Four touch keys on top of a robot vacuum cleaner each need a glowing ring round them, lit from a circuit board below. Taking the floor under the robot's centre as datum, forward as -y, the rings are 34 mm across at (0, -27) and 19 mm at (-38, 14), (0, 14) and (38, 14); they show in panel holes 0.3 mm larger, flush with a surface domed at radius 2200 from z 85.5, and the panel is 2.2 mm thick. The board's top is at z 78.8, with lamps under each ring and a conductive foam pad 10 mm across and 3 mm high under each key, to be squeezed by about a quarter; a separate cap inside each ring needs a seat to be glued to, and takes only a finger's touch. The yearly need is 50,000 sets of four rings.

One polycarbonate moulding carries all four rings, so they are placed by one tool and glued in one go. Polycarbonate is clear and tough enough for a surface that fingers tap.

A plate 1.4 mm thick joins the rings. Its underside is at z 81, 2.2 mm above the board, so it squeezes the 3 mm pads by 0.8 mm. The touch signal then has no air gap between the key and the board. The plate's top is the seat for the key caps.

The rings are 1.3 mm wide at the plate and rise about 2.5 to 3.1 mm from it. Their tops are cut to the dome itself, radius 2200 from z 85.5, so they are flush all round. Level tops, each at the height of the dome at its ring's centre, would not be: the large ring would stand 0.27 mm proud at its front edge and 0.14 mm low at its rear, and the two outer small rings 0.20 mm proud and 0.15 mm low. The designer of the key caps is asked to cut their tops to the same dome, since a level cap would stand 0.25 mm proud of the large ring in front. The rings have 0.16 mm all round in the panel's holes at its underside and 0.2 mm at its top, enough for adhesive. The plate is a flat outline wrapped round the keys, and everything stands on one side of it, so a simple two-plate mould makes it. Upright walls on the rings would drag in the mould, so they have 1° of draft, inside and out, narrowing upward, which takes 0.05 mm off each side at the top.

CAD program (FreeCAD, mm):

```python
"""Light guide. Carries the light of the touch board's lamps into a ring round each key."""

import math
import FreeCAD as App
import Part
from FreeCAD import Vector

DRAFT = 1.0
CROWN_R = 2200
PANEL_Z = 85.5
KEYS = [(0, -27, 34), (-38, 14, 19), (0, 14, 19), (38, 14, 19)]  # x, y, diameter of the lit ring
RING_W, GUIDE_Z, GUIDE_T = 1.3, 81, 1.4


def crown_z(apex, r):
    return apex - CROWN_R + math.sqrt(CROWN_R**2 - r**2)


def lean(height, angle=DRAFT):
    return abs(height) * math.tan(math.radians(angle))


def belt(circles, z):
    """The outline that wraps the circles (x, y, r), taken anticlockwise."""
    normal = lambda a, b: math.atan2(b[1] - a[1], b[0] - a[0]) - math.acos((a[2] - b[2]) / math.dist(a[:2], b[:2]))
    on = lambda c, angle: Vector(c[0] + c[2] * math.cos(angle), c[1] + c[2] * math.sin(angle), z)
    edges = []
    for before, this, after in zip([circles[-1], *circles], circles, [*circles[1:], circles[0]]):
        start, end = normal(before, this), normal(this, after)
        middle = start + (end - start) % math.tau / 2
        edges.append(Part.Arc(on(this, start), on(this, middle), on(this, end)).toShape())
        edges.append(Part.LineSegment(on(this, end), on(after, end)).toShape())
    return Part.Face(Part.Wire(edges))


def crown(apex):
    """The ball whose top is the crowned surface through that apex."""
    return Part.makeSphere(CROWN_R, Vector(0, 0, apex - CROWN_R))


def key_top(key):
    return crown_z(PANEL_Z, math.hypot(*key[:2]))


plate = belt([(*KEYS[0][:2], KEYS[0][2] / 2 + 3), (*KEYS[3][:2], KEYS[3][2] / 2 + 3), (*KEYS[1][:2], KEYS[1][2] / 2 + 3)], GUIDE_Z)
guide = plate.extrude(Vector(0, 0, GUIDE_T))

rings = []
for key in KEYS:
    r, low, high = key[2] / 2, GUIDE_Z + GUIDE_T, key_top(key) + 0.2  # reaches over the dome's high side
    slope = lean(high - low)
    base = Vector(key[0], key[1], low)
    outer = Part.makeCone(r, r - slope, high - low, base)
    inner = Part.makeCone(r - RING_W, r - RING_W + slope, high - low, base)
    rings.append(outer.cut(inner))

guide = guide.multiFuse(rings).removeSplitter()
guide = guide.common(crown(PANEL_Z))  # cuts the rings' tops flush with the panel

result = guide
Part.show(result)
```
